When a linear slide overruns, its two polyurethane buffers must meet something solid on the fixed base. They are 18 mm across, at 22 mm either side of the middle and 17 mm above the floor of a cross groove in the base, and together they push with up to 10 kN along the travel.

The groove is 20.05 mm wide, 62 mm long and 3 mm deep, with four M5 threads, 11.5 mm deep, at ±24.5 mm across and ±5 mm along. A rail 20 mm wide passes over the middle, its underside 15.5 mm above the groove's floor. The slide's walls run 69 mm apart and its roof lies 43 mm up. 900 are needed each year.

I let the groove take the thrust and leave only the tilting to the screws. The block is milled from 6061-T6 plate, 62 × 20 × 25 mm, and bears on the groove's flank with 10,000/(62 × 3) = 54 MPa.

The buffers push about 15.5 mm above that flank, which gives 155 N m. Over the block's far edge this pulls the more distant pair of screws with about 4.7 kN each. M5 of class 12.9 has a proof load of 13.8 kN.

A gap 24 mm wide, starting 13 mm up, lets the rail through with 2 mm each side and 2.5 mm below. The two horns beside it cover the buffers' full width and all but the top 1 mm. The screw rows are 10 mm apart, so the 8.5 mm heads clear each other and still stand fully on the block.

CAD program (build123d, mm):

```python
"""Stop block."""

from collections import namedtuple
from types import SimpleNamespace
from build123d import *

PITCH = {3: 0.5, 4: 0.7, 5: 0.8, 6: 1, 8: 1.25, 10: 1.5, 12: 1}  # ISO 261: coarse, but M12 fine
CLEARANCE = {4: 4.5, 5: 5.5, 6: 6.6, 8: 9, 10: 11}  # ISO 273 medium
Buffers = namedtuple("Buffers", "piece d seat proud at")  # at: x and z of each pair
BIG_BUFFERS = Buffers("Buffer", 18, 6, 14, ((22, 72),))  # a pair takes 35 J at half its height, with 10 kN
BIG = SimpleNamespace(
    width=80, height=112, grid=60, thread=8, screw=5,
    fin_top=38, grooves=((13, 18), (22, 26), (30, 34)), groove_depth=7,
    hump=62, hump_top=59, lip=5, lip_depth=2, seat_z=58,
    pockets=(85, 145, 205), pocket_d=14, mount_length=20, key_way=7,
    skirt_z=40, skirt=10, wall=5.5, bulb_top=51, web=14, rib=26, chamber=(32, 6),  # inside of the slide
    cap_gap=2, cap_radius=3.5,
    end_screws=((6, 32, 105), (4, 35, 47)), dowel=(4, 12, 23, 105),  # size, x, z; dowel: size, length, x, z
    plate_buffers=BIG_BUFFERS, cap_buffers=BIG_BUFFERS, home=10, reserve=2,  # home: how far the slide stands out on its front buffers; reserve: from each end of the stroke to the buffers
    motor_z=29, stator_d=48, stator_length=410, winding_length=360, slot=42, slot_depth=18, socket_drop=30,
    rod_d=28, rod_flats=24, rod_thread=10, rod_screw_length=35, washer=(21, 6), washer_room=24,  # DIN 6319 washer pair
    clamp=(67, 24, 6), keeper=(67, 14, 6), clamp_screw=(5, 16, 27),  # width, length, corner radius; screw: size, length, x
    rail=(20, 15.5), rail_margins=(7, 7), rail_screw=(5, 16), rail_recess=(9.5, 8.5), guide_height=28,  # profile rail of size 20
    carriage=(59, 67, 22), carriage_body=40, carriage_flange=9, carriage_holes=(49, 32), carriages=(58, 232), carriage_screw=(5, 20),
    stop=(62, 20, 25), stop_gap=(24, 13), stop_groove=3, stop_holes=(49, (-5, 5)), stop_screw=(5, 35),
)
UP = (0, 0, 1)
ON_FACE = (Align.CENTER, Align.CENTER, Align.MAX)
ON_BASE = (Align.CENTER, Align.CENTER, Align.MIN)
SIDES = (-1, 1)
Holes = namedtuple("Holes", "kind name way at d depth through", defaults=(False,))
Notches = namedtuple("Notches", "name way runs width depth")


def pilot_depth(holes):
    """A blind thread is drilled two pitches deeper."""
    return holes.depth + (0 if holes.through else 2 * PITCH[holes.d])


def drill(features):
    """Cuts sets of holes and notches into the part that is being built."""
    for holes in features:
        if isinstance(holes, Notches):
            for start, end in holes.runs:
                run = Vector(end) - Vector(start)
                plane = Plane(Vector(start) + run / 2, run, holes.way)
                extrude(plane * slot(run.length + holes.width, holes.width), holes.depth, -Vector(holes.way), mode=Mode.SUBTRACT)
            continue
        with Locations(*(Plane(point, z_dir=holes.way).location for point in holes.at)):
            if holes.kind == "countersink":
                Cone(0, holes.d / 2, holes.d / 2, align=ON_FACE, mode=Mode.SUBTRACT)
            else:
                Cylinder(holes.d / 2, holes.depth, align=ON_FACE, mode=Mode.SUBTRACT)
            if holes.kind == "tap" and not holes.through:
                Cylinder(tap_drill(holes.d) / 2, pilot_depth(holes), align=ON_FACE, mode=Mode.SUBTRACT)
            elif holes.kind == "ream":  # the drill's point
                with Locations((0, 0, -holes.depth)):
                    Cone(0, holes.d / 2 - 0.1, 0.3 * holes.d, align=ON_FACE, mode=Mode.SUBTRACT)


def tap_drill(d):
    return round(d - PITCH[d] + 0.01, 1)


def block(xs, ys, zs, mode=Mode.ADD):
    """A box between two values of each of x, y and z, in the part that is being built."""
    with Locations((sum(xs) / 2, sum(ys) / 2, sum(zs) / 2)):
        Box(*(abs(b - a) for a, b in (xs, ys, zs)), mode=mode)


def slot(length, width):
    with BuildSketch() as sketch:
        SlotOverall(length, width)
    return sketch.sketch


def about(middle, length):
    return middle - length / 2, middle + length / 2


def rows(spacing, ys, z):
    """Points in two rows along y."""
    return [(side * spacing / 2, y, z) for y in ys for side in SIDES]


def stop_points(size, middles, z):
    return rows(size.stop_holes[0], [middle + y for middle in middles for y in size.stop_holes[1]], z)


def stop_holes(size):
    points = stop_points(size, [0], size.stop[2])
    return [Holes("drill", "stop screws", UP, points, CLEARANCE[size.stop_screw[0]], size.stop[2], True)]


size = BIG

with BuildPart() as stop:
    Box(*size.stop, align=ON_BASE)
    block(about(0, size.stop_gap[0]), about(0, size.stop[1]), (size.stop_gap[1], size.stop[2]), Mode.SUBTRACT)  # way for the rail
    drill(stop_holes(size))

result = stop.part
```
